A power converter in a robot hand gets rid of its heat through its bare back, into a 2 mm aluminium plate. What we lack is the layer that carries the heat across. The board is 15 mm wide and 74 mm long and is held 2.2 mm off the plate by two straps. Take the point midway between the straps as datum: their round ears, 6.6 mm across, stand at 9 mm to either side and 21.5 mm up and down, and the board is notched around them. Allow 6 W of heat and aim for less than 5 K across the layer. The layer must also take up unevenness of both faces. Make it for five hands a year.

The layer must conduct, yield and stay put between two hard faces. A ceramic-filled silicone sheet of 5 W/(m K) does all three, and a laser cuts it to shape without a tool.

I take 2.5 mm sheet for the 2.2 mm gap. The 0.3 mm squeeze, 12%, presses it against both faces.

It is as wide as the board, 15 mm, and 52 mm long, so it reaches past both straps. Four notches of 3.5 mm radius clear the ears by 0.2 mm. That leaves 743 mm². Its resistance is 0.0022 / (5 x 0.000743) = 0.59 K/W, so 6 W cost 3.6 K, inside the 5 K.

CAD program (build123d, mm):

```python
"""Heat pad."""

from build123d import *

CONVERTER_W = 15
HEAT_PAD_L = 52
HEAT_PAD_T = 2.5
STRAP_Z = (-65, -108)
STRAP_SCREW_X = 9
STRAP_EAR_D = 6.6
CUT = Mode.SUBTRACT
STRAP_SCREWS = [(way * STRAP_SCREW_X, z) for z in STRAP_Z for way in (1, -1)]


def notched_strip(length, middle):
    """A strip of the converter's width, centred at that height; the straps' ears stand in its notches."""
    with BuildSketch() as strip:
        RectangleRounded(CONVERTER_W, length, 1)
        with Locations([(x, z - middle) for x, z in STRAP_SCREWS]):
            Circle(STRAP_EAR_D / 2 + 0.2, mode=CUT)
    return strip.sketch


with BuildPart() as pad:
    extrude(notched_strip(HEAT_PAD_L, sum(STRAP_Z) / 2), HEAT_PAD_T)

result = pad.part
```
